Mains and data leads plug into the base of a massage robot that is wiped wet and may have oil or water spilled down it. The sockets are to sit in a recess that keeps them dry.

Datum: the cart's centre, x outward through the recess, heights from the floor.

- The base shell is 4 mm ABS, curved, with its skin at x = 259 in the middle. Its window is 45.4 mm high and about 180 mm wide, centred at height 195 mm.
- Mains inlet at y = -44: cut-out 48 x 28 mm, screws 60 mm apart, 34 mm deep behind.
- Data block at y = 38: cut-out 60 x 28 mm, screws 72 mm apart.
- All screws are M3, in line across the cart.
- Nothing may reach further in than x = 190.
- 300 a year.

Water that enters must run out again. The recess therefore widens outward by 2° on every side, so its floor slopes to the outside. The same 2° is the mould's draft, and moulding gives box, flange and cut-outs in one piece of ABS, which bonds well to the ABS shell.

The back wall stands at x = 230. The sockets are then about 29 mm behind the skin, and the inlet's rear ends at x = 196, inside the limit. The inside is 166 x 38 mm at the back, which takes both sockets side by side.

Walls are 2.5 mm throughout. A flange of 192 x 52 mm follows the base's curve and is bonded on its outside. It covers the window's edge by about 3 mm above and below, so water running down meets glue, not a gap.

The same 2° makes the roof fall inward, by 1 mm over its 29 mm, so on a plain flange water that clings round the mouth's upper edge runs back to the mains inlet. The flange therefore has a gutter rib, 1.5 mm thick and 5 mm proud, over the mouth and down both its sides. From its middle it falls 2 mm to each corner. With 0.5 mm left free round the mouth, that takes 4 mm of the 5.6 mm of flange above it. The rib has 0.5° of draft on each side and draws from the mould with the rest. Its edges stay sharp, so that water which spills over it drips off in front of the mouth.

CAD program (build123d, mm):

```python
"""Socket well. Its flange is bonded on the base shell all round."""

import math
from build123d import *

GLUE_LINE = 0.1
BASE_BOTTOM = 85
BASE_TOP = 228
BASE_FLARE = 3
NOSE_X = -306
BASE_ROW, TAIL_FULLNESS = (0, 237, 257, 2.1), 2.6
WELL_AT, WELL, WELL_WALL, WELL_DRAFT, WELL_FLANGE = (230, 195), (166, 38), 2.5, 2, (192, 52)  # x of its back wall and z of its middle; inside: wide and high
INLET_AT, INLET, PORTS_AT, PORTS = -44, (28, 48), 38, (28, 60)  # y; cut-out
GUTTER = (1.5, 5, 2)  # the rib's thickness, how far it stands proud of the flange, and its fall from the middle to each corner
GUTTER_AT, GUTTER_DRAFT = (20.5, 84.5), 0.5  # its inside corners, up and across from the well's middle
CLEAR = {2: 2.2, 2.5: 2.9, 3: 3.4, 4: 4.5, 5: 5.5, 6: 6.6, 8: 9}
DOWN = (Align.CENTER, Align.CENTER, Align.MAX)


def sin(degrees):
    return math.sin(math.radians(degrees))


def cos(degrees):
    return math.cos(math.radians(degrees))


def tan(degrees):
    return math.tan(math.radians(degrees))


def facing(point, normal, x=None):
    """A place at the point with its z along the normal."""
    normal = Vector(normal).normalized()
    x = Vector(x or ((0, 1, 0) if abs(normal.X) > 0.9 else (1, 0, 0)))
    return Plane(point, x - normal * x.dot(normal), normal).location


def at(place, x=0, y=0, z=0):
    return (place * Pos(x, y, z)).position


def oval(place, front, back, half, fullness, tail=None):
    """A smooth closed section, from an ellipse (fullness 2) toward a rounded box."""
    points = []
    for angle in range(0, 360, 15):
        c, s = cos(angle), sin(angle)
        n = tail if tail and c > 0 else fullness
        r = (abs(c) ** n + abs(s) ** n) ** (-1 / n)
        points.append(at(place, (back if c > 0 else front) * r * c, half * r * s))
    return Face(Wire([Edge.make_spline(points, periodic=True, parameters=list(range(len(points) + 1)))]))


def drill(spots, d, depth, above=0.0):
    """Holes that run down each spot's z."""
    with Locations(*[spot * Pos(0, 0, above) for spot in spots]):
        Cylinder(d / 2, depth + above, align=DOWN, mode=Mode.SUBTRACT)


def base_plan(z, inset=0.0):
    x, half, back, full = BASE_ROW
    more = (BASE_TOP - z) * tan(BASE_FLARE) - inset
    return oval(Pos(x, 0, z), x - NOSE_X + 1 + more, back + more, half + more, full, TAIL_FULLNESS)


def base(bottom, top, inset=0.0, edge=0.0):
    with BuildPart() as skin:
        loft([base_plan(bottom, inset), base_plan(top, inset)])
        if edge:
            fillet(skin.edges().group_by(Axis.Z)[-1], edge)
    return skin.part


def in_well(y=0.0):
    """A place on the well's back wall, at mid-height: x up, z outward."""
    return facing((WELL_AT[0], y, WELL_AT[1]), (1, 0, 0), (0, 0, 1))


def socket_screws(z=0.0):
    return [in_well(y) * Pos(0, side * (size[1] / 2 + 6), z) for y, size in ((INLET_AT, INLET), (PORTS_AT, PORTS)) for side in (-1, 1)]


def well_room(wall=0.0):
    """Its draft drains it."""
    with BuildPart() as room:
        with BuildSketch(Plane(in_well() * Pos(0, 0, -wall))):
            RectangleRounded(WELL[1] + 2 * wall, WELL[0] + 2 * wall, 3 + wall)
        extrude(amount=45, taper=-WELL_DRAFT)
    return room.part


def round_base(more):
    return base(BASE_BOTTOM, BASE_TOP + 30, -GLUE_LINE - more)


def gutter():
    """A rib over the mouth and down its sides. It leads water past the roof, which falls inward."""
    (thick, proud, fall), (up, side) = GUTTER, GUTTER_AT
    with BuildPart() as rib:
        for more, draft, low, mode in ((thick, -GUTTER_DRAFT, -up, Mode.ADD), (0, GUTTER_DRAFT, -2 * up, Mode.SUBTRACT)):
            for out in (-10, 10):  # from the flange's face in the middle
                high, wide = (size + more + out * tan(draft) for size in (up, side))
                with BuildSketch(Plane(in_well() * Pos(0, 0, 30 + out))):
                    Polygon((low, -wide), (high, -wide), (high + fall, 0), (high, wide), (low, wide), align=None)
            loft(mode=mode)
        add(round_base(WELL_WALL + proud), mode=Mode.INTERSECT)
        add(round_base(WELL_WALL / 2), mode=Mode.SUBTRACT)  # its root lies inside the flange
    return rib.part


with BuildPart() as well:
    with BuildSketch(Plane(in_well() * Pos(0, 0, 12))):
        RectangleRounded(*WELL_FLANGE[::-1], 5)
    extrude(amount=30, taper=1)
    add(round_base(0), mode=Mode.SUBTRACT)
    add(well_room(WELL_WALL))
    add(round_base(WELL_WALL), mode=Mode.INTERSECT)
    add(gutter())
    add(well_room(), mode=Mode.SUBTRACT)
    for y, size in ((INLET_AT, INLET), (PORTS_AT, PORTS)):
        with BuildSketch(Plane(in_well(y))):
            RectangleRounded(*size, 1)
        extrude(amount=WELL_WALL, both=True, mode=Mode.SUBTRACT)
    drill(socket_screws(), CLEAR[3], WELL_WALL)

result = well.part
```
